At each corner of the rover's ladder frame, a cross member's web meets a side rail's web at a right angle. Please design the piece that ties them together.

Take the line where the two webs meet as datum, at the member's mid-height. The rail has two M6 bolt holes 28.3 mm behind the member's web, 14 mm above and below mid-height. The member has two M6 holes 13.8 mm from the rail's web, at the same heights. Both webs are 3.2 mm aluminium. The member is a channel that opens rearward, with 47.6 mm clear between its flanges, and the piece has to sit in there. Nuts must be reachable with a spanner.

The worst front corner carries 80 N from the tool on the nose, and three times that in a bump, so 240 N. The rear member alone carries the panel with the stop button. A 200 N push on the button puts 114 N forward on the nearer rear corner, 112 mm above mid-height. Outdoors, dust and drizzle. We need 4 a year.

Two flat webs at 90 degrees with a bolt pair in each call for a plain angle. Standard 38.1 x 38.1 x 3.175 mm section in 6061-T6 already has the right corner, so each piece is one saw cut and four 6.6 mm holes drilled in a jig. A bent bracket would add a bend whose angle has to be held.

The length is 44 mm, which leaves 3.6 mm between the member's flanges. The 38.1 mm leg leaves 9.8 mm from the rail bolts' centres to its edge. On the other leg the bolts stand 10.6 mm clear of the inner corner, enough for an M6 nut.

The 240 N acts 28.3 mm from the rail bolts. That gives 240 × 28.3 / 28 = 243 N sideways and 120 N down on each bolt, together 271 N. Over 6 x 3.175 mm of metal this is 14 MPa.

The push on the stop button is harder on the piece. It pulls the upper member bolt with 114 × 112 / 28 = 456 N, and with half of the 114 N, together 513 N. At the inner corner, 10.6 mm away, this bends the leg with 5440 N mm. The upper half of the length resists with 22 × 3.175² / 6 = 37 mm³, so the stress is 147 MPa. 6061-T6 yields at 240 MPa, so the stock wall holds, with a factor of 1.6.

The model, in build123d:

```python
"""Cleat."""

from build123d import *

WALL = 3.175
CLEAR = {3: 3.4, 4: 4.5, 5: 5.5, 6: 6.6, 8: 8.4}
PITCH = {3: 0.5, 4: 0.7, 5: 0.8, 6: 1, 8: 1.25}
RAIL_X = 216
RAIL_INSIDE = RAIL_X - WALL
BOLT_RISE, BEAM_BOLT_X = 14, 199  # frame bolts stand in pairs, above and below the beam's middle
CLEAT_LEG, CLEAT_L, CLEAT_BACK = 38.1, 44, 31.5  # its rail bolts lie this far behind a member's face
X = Vector(1, 0, 0)
Y = Vector(0, 1, 0)
SIDES = (1, -1)


def hole(at, along, d, depth, tap=0, ream=False, sink=0):
    """A drilled hole; tap is the depth of its thread, which is drawn at the major diameter d; sink chamfers both mouths."""
    return {"at": tuple(at), "along": tuple(along), "d": d, "depth": depth, "tap": tap, "ream": ream, "sink": sink}


def drills(holes):
    """What the drills and taps take away."""
    tools = []
    for h in holes:
        plane = Plane(Vector(h["at"]), z_dir=h["along"])
        core = h["d"] - PITCH.get(h["d"], 1.5) if h["tap"] else h["d"]
        if h["tap"] < h["depth"]:
            tools.append(Solid.make_cylinder(core / 2, h["depth"], plane))
        if h["tap"]:
            tools.append(Solid.make_cylinder(h["d"] / 2, h["tap"], plane))
        if h["sink"]:
            for mouth in (plane, Plane(plane.origin + plane.z_dir * h["depth"], z_dir=-plane.z_dir)):
                tools.append(Solid.make_cone(h["d"] / 2 + h["sink"], h["d"] / 2, h["sink"], mouth))
    return tools


def rounded(points, radius=0.0):
    with BuildSketch(mode=Mode.PRIVATE) as outline:
        with BuildLine():
            Polyline(*points, close=True)
        make_face()
        if radius:
            fillet(outline.vertices(), radius)
    return outline.sketch


def sawn(section, start, end, holes):
    """A length of stock along z, with its holes."""
    with BuildPart(mode=Mode.PRIVATE) as bar:
        with BuildSketch(Plane.XY.offset(start)):
            add(section)
        extrude(amount=end - start)
        add(drills(holes), mode=Mode.SUBTRACT)
    return bar.part


CLEAT_HOLES = [h for up in SIDES for h in (hole((RAIL_INSIDE - BEAM_BOLT_X, 0, up * BOLT_RISE), Y, CLEAR[6], WALL),
                                           hole((0, CLEAT_BACK - WALL, up * BOLT_RISE), X, CLEAR[6], WALL))]

angle = rounded([(0, 0), (CLEAT_LEG, 0), (CLEAT_LEG, WALL), (WALL, WALL), (WALL, CLEAT_LEG), (0, CLEAT_LEG)])

result = sawn(angle, -CLEAT_L / 2, CLEAT_L / 2, CLEAT_HOLES)
```
